A tilting cooking machine stands on two long floor beams, which also bring hoses from its rear cabinet to the pot's drive. Design the beam; 300 are needed a year. Positions run from its front end.

- Length 1,805.5 mm; a cabinet sheet closes the rear end, a welded 3 mm plate the front.
- Welded on top: an 80 mm square post at 37, its brace at 277, and two cylinder lugs at 934, 62 mm apart inside.
- Cross members 80 mm high meet its inner side at 255, 1,428 and 1,765.
- M16 levelling feet at 150 and 1,617 screw into plates below; their stems rise 20 mm above the beam's underside.
- A 28.5 mm conduit and two 14 mm hoses enter from above near 1,537 and leave upward near 1,167, at a slope.
- Bending: 2.7 kN m just behind the brace, 0.6 kN m behind the lugs.
- Washed daily; no water may stand inside.

The beam must be a duct as well as a girder, so I use 80 mm square tube in 304, sawn to length. It matches the post and the cross members, and stands the washing.

The brace's weld sees the worst bending. With a 4 mm wall the stress there is 2.7 kN m / 28,600 mm³ = 94 MPa; 3 mm would give about 121 MPa at a weld that is loaded with every batch.

Two oval openings, 150 x 54 mm, are milled in the top wall. They are long because conduit and hoses slope out one behind another, and narrow so that 13 mm of the top wall stays on each side. Both lie behind the lugs, where bending is low.

The underside has 18 mm holes that clear the feet's M16 stems. Three 12 mm drains, at 32, 1,352 and 1,772 mm, let wash water out near the ends and between the openings.

CAD program (OpenSCAD, mm):

```openscad
// Side rail. Along z from its front end; +y is its top. Values with _X in their names run from the pot's axis, 672 mm behind that end.

$fn = 96;
eps = 0.01;

TUBE = 80;  // square tube of the frame
WALL = 3;
TUBE_R = 4;
RAIL_WALL = 4;  // the tilt cylinders bend the side rails with 2.7 kN m
FRONT_X = -675;
CAP = 3;  // plates that close the tubes
FOOT_X = [-522, 945];
OVAL_L = 150;  // hoses and cables run inside the rails
OVAL_W = 54;
OVAL_X = [495, 865];  // the second opening lies inside the cabinet
RAIL_DRAIN_D = 12;  // wash water leaves the rails through their undersides
RAIL_DRAIN_X = [-640, 680, 1100];
CAB_X1 = 1135;
SKIN = 1.5;

RAIL_X0 = FRONT_X + CAP;
FOOT_HOLE = 18;

module rounded_rectangle(w, h, r) {
    offset(r = r)
        square([w - 2 * r, h - 2 * r], center = true);
}

// Box section along z.
module tube(w, h, length, wall = WALL) {
    linear_extrude(length)
        difference() {
            rounded_rectangle(w, h, TUBE_R - WALL + wall);
            rounded_rectangle(w - 2 * wall, h - 2 * wall, TUBE_R - WALL);
        }
}

// Opening through the top, long along z.
module oval(z) {
    translate([0, TUBE / 2 + eps, z])
        rotate([90, 0, 0])
            linear_extrude(2 * RAIL_WALL + eps)
                hull()
                    for (side = [-1, 1])
                        translate([0, side * (OVAL_L - OVAL_W) / 2])
                            circle(d = OVAL_W);
}

// Round hole through the underside.
module bottom_hole(d, z) {
    translate([0, -TUBE / 2 + 2 * RAIL_WALL, z])
        rotate([90, 0, 0])
            cylinder(d = d, h = 2 * RAIL_WALL + eps);
}

difference() {
    tube(TUBE, TUBE, CAB_X1 - SKIN - RAIL_X0, wall = RAIL_WALL);
    for (x = OVAL_X)
        oval(x - RAIL_X0);
    for (x = FOOT_X)
        bottom_hole(FOOT_HOLE, x - RAIL_X0);
    for (x = RAIL_DRAIN_X)
        bottom_hole(RAIL_DRAIN_D, x - RAIL_X0);
}
```
